Lower cover of a motor pod at the end of a drone's arm. Datum: rotor axis and arm axis; x outward, z down.

- Arm: 30 mm tube, ending at x = 44.
- Motor plate: ends at x = ±41, z 17 to 19.3. It carries the thrust.
- Motor: a 54 mm bell turns about z, down to z = 50.
- Two hot speed controllers, 52 x 22 mm: one centred on y = 38, z 4 to 17, the other on y = −38, z −17 to −4. Air comes in from above.
- Upper cover: meets this one at z = 0. Screws at x = ±56, y = ±22; 1.4 mm deep recesses on two of them, a round one of 5.8 mm at (−56, −22) and a 5.8 x 6.6 mm slot at (56, 22).
- Vents: two rubber grommets in 6 mm holes in the side wall, half in each cover, centred on z = 0 at (64, ±45), with their axes at ±55° to x.
- Blades sweep below: keep within z = 50.
- It must not slide or turn on the arm, nor hold water.
- Salt spray. 160 a year.

The shell carries only air loads and handling, so it can be thin: 1.2 mm of sintered nylon, painted. Printing gives ribs and bosses in one piece without a mould.

It is a flat band 27 mm deep, with a turret round the motor and a spine along the arm to z = 48. The opening of 58 mm leaves 2 mm round the bell.

Two saddles sit on the arm. A lug and a rib stand 0.3 mm off the motor plate's ends and stop sliding; two pads on the plate stop turning.

Four bosses take 2.9 mm tapping screws. Only they touch the upper cover; the rims stay 0.15 mm back, so the screws can't bend them. Two 5.4 mm spigots with a lead-in fit recess and slot.

Twenty slots of 15 x 4 mm in the underside, 1,130 mm² in all, let out the controllers' warm air and any water. A notch in the rib drains the spine's outer end.

The model, in CadQuery:

```python
"""Lower pod shell."""

import math
import cadquery as cq

ARM_D = 30
MOTOR_SHEET = 2.28
CLAMP_H = 17
MOTOR_Z = CLAMP_H + MOTOR_SHEET
POD_INNER, POD_OUTER, POD_INNER_HALF, POD_OUTER_HALF = -113, 85, 19, 15
POD_SIDE = [(-45, 52), (0, 62), (42, 56), (64, 45)]
POD_DECK, POD_TOP, TURRET_D, TURRET_BLEND, SPINE_HALF = 27, 48, 68, 20, 14
SPINE = [(-70, 39), (-26, POD_TOP), (26, POD_TOP), (58, 39.5)]
POD_WALL, POD_SEAM = 1.2, 0.3
POD_SCREWS = [(x, y) for x in (-56, 56) for y in (22, -22)]
POD_BOSS, POD_PILOT, POD_COUNTERBORE = 8.4, 2.3, 6.2  # for the 2.9 tapping screws
POD_SPIGOT, POD_SPIGOT_LEAD = (5.4, 1.2), 0.4  # diameter and height, lead-in
POD_SADDLES = (-107, -45)
POD_DRAIN = (8, 10)  # a notch in the lower shell's rib: its width, and how far it reaches from the pod's bottom
VENT_HEADING, VENT_D = 55, 6
LOUVRE_R, LOUVRE_WIDTH, LOUVRE_ANGLES = (39, 54), 4, range(45, 136, 10)  # in the underside, beneath each controller
MOUNT_CLAMP = 36
BELL_D = 54


def polar(radius, angle):
    return radius * math.cos(math.radians(angle)), radius * math.sin(math.radians(angle))


def block(x0, x1, y0, y1, z0, z1):
    return cq.Workplane().box(x1 - x0, y1 - y0, z1 - z0, centered=False).translate((x0, y0, z0))


def pod_plan(inset):
    plan = cq.Workplane()
    for side in (1, -1):
        points = [(x, side * y) for x, y in POD_SIDE]
        straight = (points[0][0] - POD_INNER, points[0][1] - side * POD_INNER_HALF)
        plan = (
            plan.moveTo(POD_INNER, side * POD_INNER_HALF)
            .lineTo(*points[0])
            .spline(
                points[1:] + [(POD_OUTER, side * POD_OUTER_HALF)],
                tangents=[straight, (0.35, -side)],
                includeCurrent=True,
            )
        )
    plan = (
        plan.moveTo(POD_INNER, POD_INNER_HALF)
        .lineTo(POD_INNER, -POD_INNER_HALF)
        .moveTo(POD_OUTER, POD_OUTER_HALF)
        .lineTo(POD_OUTER, -POD_OUTER_HALF)
        .wire()
    )
    return plan.offset2D(-inset) if inset else plan


def pod_body(inset):
    """One half of the pod: a turret round the motor that blends into a curved spine, on a band."""
    inner, outer, deck = POD_INNER + inset, POD_OUTER - inset, POD_DECK - inset
    spine = [(x, z - inset) for x, z in SPINE]
    crest = (
        cq.Workplane()
        .circle(TURRET_D / 2 - inset)
        .extrude(POD_TOP + 1)
        .union(cq.Workplane().rect(260, 2 * (SPINE_HALF - inset)).extrude(POD_TOP + 1))
        .edges("|Z")
        .edges(cq.selectors.BoxSelector((-TURRET_D, -TURRET_D, 0), (TURRET_D, TURRET_D, POD_TOP)))
        .fillet(TURRET_BLEND + inset)
    )
    profile = (
        cq.Workplane("XZ")
        .moveTo(inner, deck)
        .threePointArc(spine[0], spine[1])
        .lineTo(*spine[2])
        .threePointArc(spine[3], (outer, deck))
        .lineTo(outer, 10)
        .lineTo(inner, 10)
        .close()
        .extrude(TURRET_D, both=True)
    )
    return crest.intersect(profile).union(pod_plan(inset).extrude(deck))


MOTOR_PLATE_END = MOUNT_CLAMP + 5

shell = pod_body(0).cut(pod_body(POD_WALL))
mid_wall = pod_body(POD_WALL / 2)

# two saddles grip the arm
for x in POD_SADDLES:
    shell = shell.union(block(x - 1, x + 1, -70, 70, 0, 19).intersect(mid_wall))

# a lug and a rib at the motor plate's ends keep the pod from sliding, two pads on it from turning
stop = MOTOR_PLATE_END + 0.3
shell = shell.union(block(POD_SADDLES[1], -stop, -8, 8, ARM_D / 2 + 0.5, 19))
# the spine's outer end drains under the rib, to the bell's opening
rib = block(stop, stop + 2, -20, 20, ARM_D / 2 + 0.5, POD_TOP).cut(
    block(stop - 1, stop + 3, -POD_DRAIN[0] / 2, POD_DRAIN[0] / 2, POD_TOP - POD_DRAIN[1], POD_TOP + 1)
)
shell = shell.union(rib.intersect(mid_wall))
pads = (
    cq.Workplane(origin=(0, 0, MOTOR_Z))
    .pushPoints([(0, TURRET_D / 2 + 2), (0, -TURRET_D / 2 - 2)])
    .rect(16, 2)
    .extrude(POD_DECK - POD_WALL / 2 - MOTOR_Z)
)
shell = shell.union(pads)

# the seam's gap leaves the screw bosses at full height
shell = shell.cut(block(-130, 100, -70, 70, -1, POD_SEAM / 2))
shell = shell.union(
    cq.Workplane().pushPoints(POD_SCREWS).circle(POD_BOSS / 2).extrude(POD_DECK - POD_WALL / 2)
)
shell = shell.cut(
    cq.Workplane(origin=(0, 0, 12)).pushPoints(POD_SCREWS).circle(POD_COUNTERBORE / 2).extrude(30)
)

# spigots on two opposite lower bosses locate the upper shell
near, far = POD_SCREWS[0], POD_SCREWS[-1]
spigots = (
    cq.Workplane()
    .pushPoints([(x, -y) for x, y in (near, far)])
    .circle(POD_SPIGOT[0] / 2)
    .extrude(-POD_SPIGOT[1])
    .edges("<Z")
    .chamfer(POD_SPIGOT_LEAD)
)
shell = shell.union(spigots)
shell = shell.cut(
    cq.Workplane().pushPoints(POD_SCREWS).circle(POD_PILOT / 2).extrude(30, both=True)
)

# the arm and the bell
shell = shell.cut(cq.Workplane("YZ", origin=(POD_INNER - 1, 0, 0)).circle(ARM_D / 2).extrude(80))
shell = shell.cut(cq.Workplane(origin=(0, 0, POD_DECK)).circle(BELL_D / 2 + 2).extrude(30))

# the wash enters round the upper bell, passes the controllers, and leaves by slots that also drain the pod
for side in (1, -1):
    vent = cq.Plane(
        origin=(POD_SIDE[-1][0], side * POD_SIDE[-1][1], 0),
        xDir=(0, 0, 1),
        normal=(*polar(1, side * VENT_HEADING), 0),
    )
    shell = shell.cut(cq.Workplane(vent).circle(VENT_D / 2).extrude(5, both=True))

for start in (LOUVRE_ANGLES[0], LOUVRE_ANGLES[0] + 180):
    louvres = (
        cq.Workplane(origin=(0, 0, POD_DECK))
        .polarArray(sum(LOUVRE_R) / 2, start, LOUVRE_ANGLES[-1] - LOUVRE_ANGLES[0], len(LOUVRE_ANGLES))
        .slot2D(LOUVRE_R[1] - LOUVRE_R[0], LOUVRE_WIDTH)
        .extrude(2 * POD_WALL, both=True)
    )
    shell = shell.cut(louvres)

result = shell
```
